Leads of 4 to 9 mm have to cross above a driven wheel inside a mobile robot without ever touching the tyre. Taking the wheel's axis as the middle and heights from the floor, two upright steel plates face each other 128 mm to either side; each has a cable window 48 mm wide and 38 mm high, centred 256 mm up and 402 mm from the robot's centre line. Rubber edge trim, pressed on after welding, laps 5 mm round each window on both faces of the plate. The tyre's top is at 200 mm and can rise 10 mm as the wheel's arm swings. A plastic side cover comes in to 445 mm from the centre line. The leads must be tied down along the way. It carries only their weight, in a dry, dusty hall, and 300 are made a year.

The leads weigh little, so stiffness for handling and welding decides the sheet: 1.5 mm DC01, laser-cut and bent to a shallow channel 256 mm long that fills the space between the two plates and is welded to them. The welds run along its outside only: the windows' trim reaches down to 232 mm, 0.5 mm above the channel's floor, and a weld inside would keep it from seating.

Its underside is at 230 mm, which leaves 20 mm above the tyre at the top of its swing. Inside it is 61 mm wide, more than the 48 mm windows, so the bundle can spread flat. The outer wall stands 11 mm from the side cover.

The sides are 14 mm high and end 7 mm above the windows' lower edge, so a loose lead cannot slide off sideways onto the tyre. Four 6.5 mm holes along the middle, at 35 and 100 mm to either side of the axis, take push-in cable ties.

The part in CadQuery (millimetres):

```python
"""Cable tray. It runs above the tyre from plate to plate; the leads that cross the wheel are tied down in it.
Built from the middle of its underside: x = 0 lies 402 from the robot's centre line, y = 0 at the wheel's axis, z = 0 at 230 above the floor."""

import cadquery as cq

CHEEK_Y = 128
TIE_D = 6.5
TRAY_SIZE = (64, 14, 1.5)
TRAY_TIES = (-100, -35, 35, 100)

wide, high, t = TRAY_SIZE

channel = (
    cq.Workplane("XY", origin=(0, 0, t))
    .box(wide - 2 * t, 2 * CHEEK_Y, high, centered=(True, True, False))
    .edges("|Y and <Z")
    .fillet(t)
)
ties = (
    cq.Workplane("XY")
    .pushPoints([(0, y) for y in TRAY_TIES])
    .circle(TIE_D / 2)
    .extrude(t)
)
tray = (
    cq.Workplane("XY")
    .box(wide, 2 * CHEEK_Y, high, centered=(True, True, False))
    .edges("|Y and <Z")
    .fillet(2 * t)
    .cut(channel)
    .cut(ties)
)

result = tray
```
